Under each corner of a 215 kg cabinet sits a pad that joins a swivel castor and a levelling foot to the frame. One part should serve all four corners; that makes 600 a year.

Measure from the castor's swivel axis. Its top plate is 67 × 77 and 2.5 mm thick, with four M8 × 12 screws on 51.5 × 61.5 mm. The foot's M12 stud stands 24 mm outboard and 95 mm toward the cabinet's middle, and passes up into the side rail. That rail covers the strip from 11.5 to 41.5 mm outboard. The end rail lies 43 to 73 mm the other way. Skin and end panel begin 41.5 mm outboard and 73 mm beyond the axis.

The wheel touches the floor 30 mm off the axis, in any direction. On an uneven floor two wheels may carry everything: 215 × 9.81 / 2 = 1,055 N each. Expect wet floors.

Half of the castor's screws come up under the side rail, where no nut could be reached. The pad itself must hold the threads, and that sets its thickness: 12 mm. The M8 screws reach 9.5 mm into it and stop short of the rail, and the foot's M12 gets 12 mm of thread.

Strength asks for less. With the wheel turned inboard, the load acts 30 + 11.5 mm from the rail's edge: 1,055 × 41.5 = 44 N m. Over only the 77 mm of the castor's plate, 77 × 12² / 6 = 1,848 mm³, which gives 24 MPa.

The outline is 80 × 215 mm. It reaches under both rails, to which it is welded, and stays 1.5 mm clear of the skin and 1 mm clear of the panel.

A flat shape with five holes is quickly laser-cut from 304 plate, then tapped. The threads go right through, so turning the pad over makes it left or right.

CAD program (CadQuery, mm):

```python
"""Castor pad."""

import cadquery as cq

PANEL_T = 12
CASTOR_PAD = (80, 215, 12)
CASTOR_X, CASTOR_Y = 179, 85
CASTOR_HOLES = [(x, y) for x in (-25.75, 25.75) for y in (-30.75, 30.75)]
FOOT_X, FOOT_OFFSET = 203, 95  # from the cabinet's middle, and from the castor
FOOT_HOLE = (FOOT_X - CASTOR_X, FOOT_OFFSET)

w, length, t = CASTOR_PAD
pad = (
    cq.Workplane("XY")
    .moveTo(0, PANEL_T + 1 - CASTOR_Y + length / 2)
    .rect(w, length)
    .extrude(t)
    .edges("|Z")
    .fillet(5)
)
pad = (
    pad.faces(">Z")
    .workplane(origin=(0, 0, t))
    .pushPoints(CASTOR_HOLES)
    .hole(8)
)
pad = (
    pad.faces(">Z")
    .workplane(origin=(0, 0, t))
    .pushPoints([FOOT_HOLE])
    .hole(12)
)

result = pad
```
